Holds the stator of a robot joint's motor behind its gear. Distances run back from the gear's front plate.

- Stator: plain outside, 85 mm across, 32 long, starting at 14.5; coils stand out 4.5 at both ends. Peak 10 N m.
- The plate's 62 mm hub reaches in to 9.
- A surrounding shell, bored 110.03 mm, reaches back to 11 and must centre the part.
- Sixteen M5 × 35 screws on a 100 mm circle, from 11.25°, are driven from behind. They clamp this part, 18 mm of plate and ring, and end in shell threads 11.5 deep.
- A rear plate seats at 54: 85 mm spigot, 2 long; M3 screws on a 93 mm circle at 22.5, 90, 157.5, 202.5, 270 and 337.5°.
- A 4.5 mm motor lead leaves at 48, 240°.
- Behind the shell, stay within 112 mm diameter, clear of wires.

We need 800 a year.

Everything here is round and concentric, and the stator's heat has to get out, so the case is turned from 6061 tube.

A flange 7 mm thick and 109.95 mm across pilots in the shell with 0.08 mm of play. It leaves the M5 screws 35 − 18 − 7 = 10 mm of thread.

The stator is bonded into a bore of 85.05 mm, against a step 1 mm wide at 14.5. The glue carries 10 N m over 32 mm of length, only 0.03 MPa.

Behind the flange the body is 101 mm across, so it would cover the screws. Sixteen flutes, 10 mm wide, let the 8.5 mm heads and their driver through and leave 2.5 mm of wall over the stator. The lands between them take the rear plate's M3 threads.

The lead's hole is 9 mm, to leave room for a rubber liner. It opens almost in line with a flute, so the liner goes in after the screws.

The model, in FreeCAD:

```python
"""Motor case 32. z runs back; the front plate's rear face, where the brief's distances start, is at z = 80."""

import math

import FreeCAD as App
import Part
from FreeCAD import Vector

PITCH = {2: 0.4, 3: 0.5, 4: 0.7, 5: 0.8, 6: 1, 8: 1.25}
CLEARANCE = {2: 2.4, 3: 3.4, 4: 4.5, 5: 5.5, 6: 6.6, 8: 9}  # ISO 273, medium
COUNTERBORE = {3: 6, 4: 8, 5: 10}
PLAY = 0.015
SLIP = 0.04
BOND = 0.025
LEAD = 0.5
RACE_Z = 8
RING_SCREWS = 16
CASE_FLANGE = 7
REAR_ANGLES = (22.5, 90, 157.5, 202.5, 270, 337.5)
PLATE_RIM = 4
PLATE_LENGTH = 13
REAR_PILOT = 2

sensor_rim, hub_step = 8, 2
race_width = 16
cup_length = 42
ring_r, ring_screw_r, ring_screw = 55, 50, (5, 35)
stator_r, stack, winding = 42.5, 32, 4.5
motor_lead = 4.5
MOTOR_ANGLE = 240

# places along the joint's axis
race_end = RACE_Z + race_width
cup_z = race_end + sensor_rim + hub_step
plate_z = cup_z + cup_length
case_z = plate_z + PLATE_RIM
stack_z = plate_z + PLATE_LENGTH + 1 + winding
stack_end = stack_z + stack
case_end = stack_end + winding + 1 + REAR_PILOT
motor_case_r = stator_r + 8
lead_z = stack_end + 1.5


def polar(r, angle, z):
    return Vector(r * math.cos(math.radians(angle)), r * math.sin(math.radians(angle)), z)


def mix(a, b, share):
    return tuple(u + (v - u) * share for u, v in zip(a, b))


def chamfered(profile):
    """The corners of a profile of (r, z) or (r, z, chamfer)."""
    points = []
    for before, here, after in zip(profile[-1:] + profile, profile, profile[1:] + profile[:1]):
        if len(here) > 2:
            points += [mix(here[:2], to[:2], here[2] / math.dist(here[:2], to[:2])) for to in (before, after)]
        else:
            points.append(here)
    return points


def half_section(profile):
    points = [Vector(r, 0, z) for r, z in chamfered(profile)]
    return Part.Face(Part.makePolygon(points + points[:1]))


back, pilot = case_z + CASE_FLANGE, ring_r + PLAY - SLIP
motor_case_profile = [
    (stator_r - 1, case_z, LEAD), (pilot, case_z, LEAD), (pilot, back, LEAD), (motor_case_r, back), (motor_case_r, case_end, LEAD),
    (stator_r + BOND, case_end, LEAD), (stator_r + BOND, stack_z), (stator_r - 1, stack_z)]
case = half_section(motor_case_profile).revolve(Vector(0, 0, 0), Vector(0, 0, 1), 360)

# flutes for the ring's screws and their driver
ring_angles = [(k + 0.5) * 360 / RING_SCREWS for k in range(RING_SCREWS)]
flute_r = COUNTERBORE[ring_screw[0]] / 2
inner, outer = ring_screw_r, ring_screw_r + 10
a, b = Vector(inner, flute_r, back), Vector(inner, -flute_r, back)
c, d = Vector(outer, -flute_r, back), Vector(outer, flute_r, back)
outline = Part.Wire([
    Part.Arc(a, Vector(inner - flute_r, 0, back), b).toShape(),
    Part.makeLine(b, c),
    Part.makeLine(c, d),
    Part.makeLine(d, a),
])
flute = Part.Face(outline).extrude(Vector(0, 0, case_end - case_z))
case = case.cut([flute.rotated(Vector(0, 0, 0), Vector(0, 0, 1), angle) for angle in ring_angles])

# rigid ring
case = case.cut([
    Part.makeCylinder(CLEARANCE[ring_screw[0]] / 2, CASE_FLANGE + 1, polar(ring_screw_r, angle, case_z))
    for angle in ring_angles])

# rear plate
size, thread = 3, 7.5
for diameter, depth in ((size - PITCH[size], thread + 3 * PITCH[size]), (size, thread)):
    case = case.cut([
        Part.makeCylinder(diameter / 2, depth, polar(stator_r + 4, angle, case_end), Vector(0, 0, -1))
        for angle in REAR_ANGLES])

# Where the motor's leads leave its case
lead_d, lead_depth = math.ceil(motor_lead + 4), motor_case_r - stator_r + 1
case = case.cut(Part.makeCylinder(
    lead_d / 2, lead_depth + 1, polar(motor_case_r + 1, MOTOR_ANGLE, lead_z), polar(-1, MOTOR_ANGLE, 0)))

result = case.removeSplitter()
Part.show(result)
```
